The end covers of a floor robot are 4 mm ABS sheet, screwed down only at their sides. Their noses must drop onto pins in the base plate and stay put when somebody kicks them; call it 200 N. Design the piece inside the cover that receives a pin. There are four per robot, 800 a year.

From the base plate's top: the pin is 5 mm across, stands 12 mm high, and its axis is 9 mm in from the cover's inner face and 36 mm past the bend at the nose. That face leans inward 1° going up. It is flat only from 16 mm past the bend at the nose, and a round control well takes up the wall from about 55 mm on. The fitter lowers the cover blind, so the pins must be easy to find.

A small block bonded to the cover is enough. ABS on ABS bonds well and moves with the sheet when it warms. The block is 36 mm long, which fits the flat stretch between bend and well, 15 mm deep and 18 mm high. That gives 36 × 18 = 648 mm² of bond, so a 200 N kick along the wall shears it at only 0.3 MPa. The pin stands 9 mm off the bond, so the same kick also pulls at one end of it with 200 × 9 / (18 × 36² / 6) = 0.46 MPa. Both are small for a bond that holds several MPa.

Its back leans 1° like the wall, so the glue line stays even and the hole stands upright. The 6 mm hole runs right through and leaves 0.5 mm round the pin for the scatter of a bent cover. A countersink 9 mm wide at the bottom catches the pin when the cover comes down blind.

The section is constant, so I saw the blocks from a bevelled strip and drill them. No mould is needed.

CAD program (build123d, mm):

```python
"""Nose cleat."""

import math
from build123d import *

ADD, CUT = Mode.ADD, Mode.SUBTRACT
LOW = (Align.CENTER, Align.CENTER, Align.MIN)
DRAFT = 1  # the walls flare for the forming tool
CLEAT_W = 15
CLEAT_H = 18
CLEAT_HOLE_D = 6
CLEAT_SECTION = [(0, 0), (-CLEAT_H * math.tan(math.radians(DRAFT)), CLEAT_H), (-CLEAT_W, CLEAT_H), (-CLEAT_W, 0)]
NOSE_CLEAT_L = 36
NOSE_CLEAT_HOLES = [(0, -9)]


def rods(d, z0, z1, places=((0, 0),), mode=ADD, plane=Plane.XY):
    with Locations(*[plane.location * Pos(x, y, z0) for x, y in places]):
        Cylinder(d / 2, z1 - z0, align=LOW, mode=mode)


def holes(d, z0, z1, places=((0, 0),), plane=Plane.XY):
    rods(d, z0, z1, places, CUT, plane)


def cones(d, z, way, places=((0, 0),), depth=1.5):
    """90 degree countersinks, d across at the face z, which looks up (way 1) or down (-1)."""
    with Locations(*[Location((x, y, z), (90 + 90 * way, 0, 0)) for x, y in places]):
        Cone(d / 2, d / 2 - depth, depth, align=LOW, mode=CUT)


def outline(points, radius=0):
    with BuildSketch() as shape:
        area = sum(a[0] * b[1] - a[1] * b[0] for a, b in zip(points, [*points[1:], points[0]]))
        Polygon(*(points if area > 0 else points[::-1]), align=None)
        if radius:
            fillet(shape.vertices(), radius)
    return shape.sketch


length = NOSE_CLEAT_L
places = NOSE_CLEAT_HOLES

with BuildPart() as bar:
    extrude(Plane.YZ * outline(CLEAT_SECTION), length / 2, both=True)
    holes(CLEAT_HOLE_D, 0, CLEAT_H, places)
    cones(CLEAT_HOLE_D + 3, 0, -1, places, 2)

result = bar.part
```
